600 a year of a short hinge pin for a vacuum door. Take the inner face of the door's lug as zero, outward positive. The lug runs from 0 to 12 mm with a 4.76 mm bore. Next to it is a hinge bearing, also 4.76 mm, which the pin must enter by at least 6 mm. The pin turns freely in both.

A #4-40 screw, 2.84 mm over its thread, crosses at 6 mm with its axis 3.2 mm from the pin's. It must hold the pin both ways without stopping it turning. The pin goes in from a notch 33 mm long on the inner side. A vented #6-32 x 1/8 button screw on a 0.79 mm washer goes in the inner end as a grip; the two add 2.64 mm.

The bearing pushes across the pin, 3.2 mm outside the lug: 280 N at each of 400,000 closings, 395 N at worst. No lubricant is allowed.

Ground to 4.73 mm, the pin has 0.03 mm of clearance in both bores. It is turned from 17-4PH stainless bar, bought already aged, and centreless ground to one diameter.

For the crossing screw there is a groove of R1.5 all round, so the pin can turn. It leaves 0.08 mm of play about the thread and a core of 3.4 mm. Bending is 395 x 3.2 / 10.4 = 122 MPa at the lug's mouth. Even the full moment on the core would give 328 MPa, under half the steel's yield.

The length is 27.9 mm, or 30.5 with the grip, which fits the 33 mm notch and puts 6.4 mm in the bearing. A 4 mm neck ends level with the lug's inner face when the groove is in line with the screw, so the fitter can see the position. The inner collar keeps full diameter round the #6-32 thread, leaving 0.6 mm of wall.

CAD program (CadQuery, mm):

```python
"""Pivot pin: z runs outward from its inner end, so the lug's inner face, the brief's zero, is at z = 9.5.

LUG_IN, LUG_OUT, PIN_X and KEEPER_X are measured from the middle of the door.
"""

import cadquery as cq

LUG_OUT = 112
LUG_IN = 100
PIN_D, TIP_L = 4.73, 6.4  # a running fit in the lug and in the hinge's inch bearing of 3/16 bore
COLLAR_L, NECK_D, NECK_L, CHAMFER = 4.2, 4, 5.3, 0.2
PIN_X = LUG_IN - NECK_L - COLLAR_L
PIN_L = LUG_OUT + TIP_L - PIN_X
PIN_TAP_DRILL, PIN_TAP_DEPTH, PIN_DRILL_DEPTH = 2.7, 3.8, 5.2
BUTTON_D = 3.51
KEEPER_X, KEEPER_OFFSET, KEEPER_GROOVE_D = LUG_IN + 6, 3.2, 3

keeper_groove = (
    cq.Workplane("XZ")
    .center(0, KEEPER_X - PIN_X)
    .moveTo(KEEPER_OFFSET, 0)
    .circle(KEEPER_GROOVE_D / 2)
    .revolve(360, (0, 0), (0, 1))
)

pin = (
    cq.Workplane("XY")
    .circle(PIN_D / 2)
    .extrude(COLLAR_L)
    .faces(">Z")
    .workplane()
    .circle(NECK_D / 2)
    .extrude(NECK_L)
    .faces(">Z")
    .workplane()
    .circle(PIN_D / 2)
    .extrude(PIN_L - COLLAR_L - NECK_L)
    .cut(keeper_groove)
    .faces(">Z")
    .edges()
    .chamfer(CHAMFER)
    .faces("<Z")
    .workplane()
    .cboreHole(PIN_TAP_DRILL, BUTTON_D, PIN_TAP_DEPTH, PIN_DRILL_DEPTH)
)

result = pin
```
